After a battery cell is filled with carbonate electrolyte, its filling hole is stopped from above, and then a metal cap is laser-welded over it. The stopper must keep liquid away from that weld.

Depths are below the lid's top face:
- 0 to 0.5 mm: the cap, 8 mm across. The stopper must not touch it.
- 0.5 to 1.7 mm: a 45° funnel, narrowing from 5.4 to 3 mm.
- 1.7 to 3.0 mm: a 3 mm bore.
- 3.0 to 4.5 mm: a clear hole 6 mm across. Below that, a slot 10 mm wide is free to at least 7 mm.

It is pressed in by machine, once, and must neither fall through nor work back out before the cap is on. The cap makes the lasting seal. The line uses 2,000,000 a year.

A soft stopper seals a pierced hole without a machined seat. EPDM withstands carbonate electrolyte, and compression moulding makes many at a time, with the flash kept at the head's top edge, away from the sealing faces.

The shank is 3.7 mm across, so the 3 mm bore squeezes it by 19%. It keeps this diameter through the whole bore and 1.4 mm beyond, where the rubber springs out again and resists being pushed back.

The last 1.5 mm tapers to a 2.4 mm tip, which finds the 3 mm hole by itself.

The head is a 45° cone, 4.6 mm across, that matches the funnel and stops the plug at a set depth. Its top then lies 0.9 mm below the lid's face, 0.4 mm clear of the cap. The plug is 5 mm long and ends 5.9 mm down, within the free slot.

The part in CadQuery (millimetres):

```python
"""Fill plug. Drawn free; it is squeezed into the fill port and keeps electrolyte off the cap's seam.

z = 0 is the head's top, 0.9 mm below the lid's top face; the tip points down.
"""

import cadquery as cq

PLUG_D, PLUG_HEAD, PLUG_TIP, PLUG_L, PLUG_LEAD = 3.7, 4.6, 2.4, 5, 1.5  # squeezed 19 %

cone = (PLUG_HEAD - PLUG_D) / 2
plug = (
    cq.Workplane("XZ")
    .polyline([(0, 0), (0, -PLUG_L), (PLUG_TIP / 2, -PLUG_L), (PLUG_D / 2, PLUG_LEAD - PLUG_L),
               (PLUG_D / 2, -cone), (PLUG_HEAD / 2, 0)])
    .close()
    .revolve(360, (0, 0, 0), (0, 1, 0))
)

result = plug
```
